- An actuator lifts a snow blade by pulling on a pair of these, which stand on the blade's push frame.
- Datum: the actuator's 10 mm pin, with the blade hanging from it. The actuator's eye is 22 mm wide and runs between the pair.
- The pull is 2,000 N for the pair, backward and 15 degrees upward.
- Uneven ground must be able to raise the blade without moving the actuator: 40 mm of free pin travel, forward along the line of pull.
- Below: a steel cross beam, its top 113 mm under the pin, from 19 mm ahead to 21 mm behind. A 60 mm wide tongue continues forward from it at the same height.
- Outdoors in snow and salt; 400 a year.

Each mast takes 1,000 N, of which 966 N is level, 113 mm above the beam: 109 N m at the foot. A 5 mm plate with a 43 mm long foot has 1,540 mm³, so it sees 71 MPa, under a third of S235's yield. A 30 mm foot would double that.

The free travel is a slot, 10.5 wide and 50 long, sloping along the line of pull. The pin rests against its rear end while it lifts. When the ground raises the blade, the slot moves back over the pin. About 10 mm of plate remains above the slot, and 8 mm behind its loaded end.

The foot overhangs the beam's front by 8 mm, so it is welded to the tongue as well. From there the outline leans forward under the slot. The whole shape is flat, and one laser cut makes it.

The model, in CadQuery:

```python
"""Mast. The origin is the actuator's pin. The pin pulls on the rear end of a slot, so the ground can lift the blade by itself."""

import math
import cadquery as cq


def sin(a): return math.sin(math.radians(a))


def cos(a): return math.cos(math.radians(a))


def polar(at, r, a): return (at[0] + r * cos(a), at[1] + r * sin(a))


def heading(a, b): return math.degrees(math.atan2(b[1] - a[1], b[0] - a[0]))


LIFT = (-490, 190)
PUSH_TUBE = 40
PUSH_BEAM_Y = -800
RAM_TAIL = (-478, 410)
RAM_EYE = (-801, 323)
RAM_PIN_D = 10
MAST_T = 5
FLOAT = 40
RAM_HOLE = RAM_PIN_D + 0.5


def plate(points, thickness):
    """A closed polygon as a plate; a third number in a point rounds that corner."""
    body = cq.Workplane("XY").polyline([p[:2] for p in points]).close().extrude(thickness)
    for x, y, r in (p for p in points if len(p) > 2):
        body = body.edges(cq.selectors.NearestToPointSelector((x, y, thickness / 2))).fillet(r)
    return body


foot, beam, way = LIFT[1] + PUSH_TUBE / 2 - RAM_EYE[1], PUSH_BEAM_Y - RAM_EYE[0], heading(RAM_TAIL, RAM_EYE)
def by_slot(ahead, below): return polar(polar((0, 0), ahead, way), below, way + 90)


slot = (
    cq.Workplane("XY")
    .center(*by_slot(FLOAT / 2, 0))
    .slot2D(FLOAT + RAM_PIN_D, RAM_HOLE, way)
    .extrude(MAST_T)
)
result = plate([(beam - 28, foot), (beam + 15, foot), (*by_slot(-17, -15), 13), (*by_slot(FLOAT + 14, -15), 13), (*by_slot(FLOAT + 14, 15), 13), (beam - 28, -42, 20)], MAST_T).cut(slot)
```
